A user tightens this M4 screw by hand, holding its head in one hand and turning a finger nut with the other, to squeeze two plates round a pair of balls in a bench stand. From the underside of the head, the plates' outer faces are 0 and 8.8 mm away, with 4.3 mm holes; the nut's sheet cup takes the next 0.9 mm and the nut itself 3.2 mm. Tightening at 0.5 N m gives 600 N, half a turn back must free the joint without the nut coming off, and 180,000 are needed a year for indoor use among flux.

The stack under the head is 8.8 + 0.9 + 3.2 = 12.9 mm. A 16 mm shank leaves 3.1 mm beyond the nut, over four turns, so the nut stays on while the user aims the joint.

At 180,000 a year I cold head it from C10C wire, roll the thread and nickel-plate it. The stress is low: 600 N / 8.8 mm² = 68 MPa.

The head is a flat paddle 8 mm wide, 7 mm high and 1.6 mm thick, with rounded top corners, which fingers can hold without a tool. It is pinched from a headed stub, so no metal is cut away. Its lowest 0.8 mm is a round shoulder, 6 mm across, which covers the 4.3 mm hole and bears on the plate; the paddle alone would touch only along a narrow strip. A 0.35 mm chamfer starts the nut.

CAD program (CadQuery, mm):

```python
"""Clamp screw."""

import math

import cadquery as cq

CLAMP_SCREW = dict(d=4, pitch=0.7, length=16, w=8, h=7, t=1.6)
SHOULDER, SHOULDER_H = 1, 0.8  # shoulder under the paddle


def paddle_outline(d, w, h):
    """Half outline of a thumb screw's shoulder and paddle, as (radius, z)."""
    r = d / 2 + SHOULDER
    top_r = 0.4 * w
    turn = math.atan2(w / 2 - r, SHOULDER_H)  # slope of the flare, from vertical
    setback = SHOULDER_H * math.tan(turn / 2)  # corner to the ends of its fillet
    return (
        cq.Workplane("XZ")
        .polyline([
            (0, 0),
            (r, 0),
            (r, SHOULDER_H),
            (w / 2 - setback * math.sin(turn), 2 * SHOULDER_H - setback * math.cos(turn)),
        ])
        .tangentArcPoint((w / 2, 2 * SHOULDER_H + setback), relative=False)
        .lineTo(w / 2, h - top_r)
        .tangentArcPoint((w / 2 - top_r, h), relative=False)
        .lineTo(0, h)
        .close()
    )


def thumb_screw(d, pitch, length, w, h, t):
    shoulder = cq.Workplane("XY").circle(d / 2 + SHOULDER).extrude(SHOULDER_H)
    shank = cq.Workplane("XY").circle(d / 2).extrude(-length)
    return (
        paddle_outline(d, w, h)
        .revolve(360, (0, 0, 0), (0, 1, 0))
        .intersect(cq.Workplane("XY").box(2 * w, t, 3 * h))
        .union(shoulder)
        .union(shank)
        .faces("<Z")
        .edges()
        .chamfer(pitch / 2)
    )


result = thumb_screw(**CLAMP_SCREW)
```
